Design the deck that closes the base of a delivery robot, holds its laser scanner and passes the tower's weight down. Positions are x, y from the robot's axis, with the front at -y.

- Below: M6 posts at (±135, -128) and (±190, 130); M5 posts at (±100, 226); a stay with M3 threads at (±40, -251).
- Above: four tower posts with M16 studs at (±160, ±160), each pressing with up to 400 N.
- Scanner body, 76 across, hanging in the middle, with M3 screws from below on a 66 mm square.
- Cover screws, 4.2 mm, from below on radius 268, at 56 and 82 degrees to each side of front and of rear.
- The covers' inner radius is 278 at the front and 281 elsewhere.
- Spilled drinks that get in from above must not reach the electrics. The wheels stand below at x ±198 to ±242, y within ±82, and may get wet.
- 2,400 a year.

Every neighbour meets this part on a flat face, so it is a disc with holes: 5052 sheet, 5 mm thick, laser-cut, with the small holes drilled and tapped in a jig. A diameter of 552 leaves 2 mm to the covers at the front and 5 elsewhere, and about 5 outside their screw holes.

The tower's posts stand at most 42 mm from the posts below. A load of 400 N then bends the plate with 17 N m. If only a strip 60 wide carries it, less the 16.5 mm stud hole, the stress is about 94 MPa, half of what 5052-H32 yields at. Five millimetres also gives the scanner's M3 screws a thread in the plate itself.

The plate has no lightening holes, since it is the roof over the electrics. Its only large openings besides the scanner's 77 mm hole, which the scanner's body nearly fills, are four drains of 40 mm at (±228, ±60), straight over the wheels. The drains alone wouldn't keep spills off the electrics: the plate lies level, and leaves 0.5 mm open all round the scanner's body, over the boards, and 2 mm along the front edge, over the cameras. So both gaps are sealed at assembly. The scanner gets a turn of closed-cell foam tape, 1 mm thick and 5 wide, round its body just above its screw ears: the hole squeezes the tape to half, and the scanner still comes out downward for service. Before the cover above goes on, the gap along the front edge is filled with neutral-cure silicone, from the plate across to the front cover, and joined at both ends to the skirt's flange, which lies on the plate from there on. A low bead on the plate alone wouldn't do: down a 5 degree slope spills run forward, away from the drains, and would top it. Taking the front skirt off for service tears the silicone at those two ends; it is laid afresh there with the cover above unscrewed and lifted. The covers' screw holes are 5.5 mm, which gives the mouldings some play.

CAD program (FreeCAD, mm):

```python
"""Lidar plate."""

import math
import FreeCAD as App
import Part
from FreeCAD import Vector

CLEAR = {3: 3.4, 4: 4.5, 5: 5.5, 6: 6.6, 16: 16.5}  # clearance holes; tapped holes are drawn at the major diameter
COVER_HOLE = 5.5
SIDES = (-1, 1)
SKIRT_SCREW_R = 268
SKIRT_SCREW_ANGLES = (-82, -56, 56, 82)
MID_T = 5
MID_R = 276  # silicone fills the 2 left to the front cover
STAY_Y = 238
STAY_T = 2
DOOR_POST_X = 100
SLOT_POST_XY = 160
STUD_D = 16
LIDAR_BODY_D = 76  # foam tape 1 thick seals it in its hole, which is 1 wider
LIDAR_PITCH = 66
PROFILE_D = 20


def four(x, y, cx=0, cy=0):
    """The corners of a rectangle of half sizes x and y."""
    return [(cx + i * x, cy + j * y) for j in SIDES for i in SIDES]


def pair(x, *ys):
    """Places at both sides, the right ones first."""
    return [(s * x, y) for s in SIDES for y in ys]


def around(r, angles):
    """Points on a circle, at angles from the front."""
    return [(r * math.sin(math.radians(a)), -r * math.cos(math.radians(a))) for a in angles]


def both_ends(points):
    return [*points, *((-x, -y) for x, y in points)]


SPACERS = pair(135, -128) + pair(190, 130)
DOOR_POSTS = pair(DOOR_POST_X, STAY_Y - STAY_T - PROFILE_D / 2)
SLOT_POSTS = four(SLOT_POST_XY, SLOT_POST_XY)
STAY_HEADS = pair(40, -13 - STAY_Y)
SKIRT_SCREWS = around(SKIRT_SCREW_R, SKIRT_SCREW_ANGLES)
COVER_SCREWS, LIDAR_SCREWS = both_ends(SKIRT_SCREWS), four(LIDAR_PITCH / 2, LIDAR_PITCH / 2)
LIDAR_PLATE_DRAINS, DRAIN_D = four(228, 60), 40  # over the wheels; over the electrics the plate is closed


def cut_holes(points, d, depth=8):
    """The cutters of holes through a wall that lies on the XY plane."""
    return [Part.makeCylinder(d / 2, 2 * depth, Vector(x, y, -depth)) for x, y in points]


plate = Part.makeCylinder(MID_R, MID_T)
cutters = []
for points, d in ((LIDAR_PLATE_DRAINS, DRAIN_D), (SPACERS, CLEAR[6]), (DOOR_POSTS, CLEAR[5]), (SLOT_POSTS, CLEAR[STUD_D]), (STAY_HEADS, CLEAR[3]),
                  (COVER_SCREWS, COVER_HOLE), ([(0, 0)], LIDAR_BODY_D + 1), (LIDAR_SCREWS, 3)):
    cutters += cut_holes(points, d)

result = plate.cut(cutters)
Part.show(result)
```
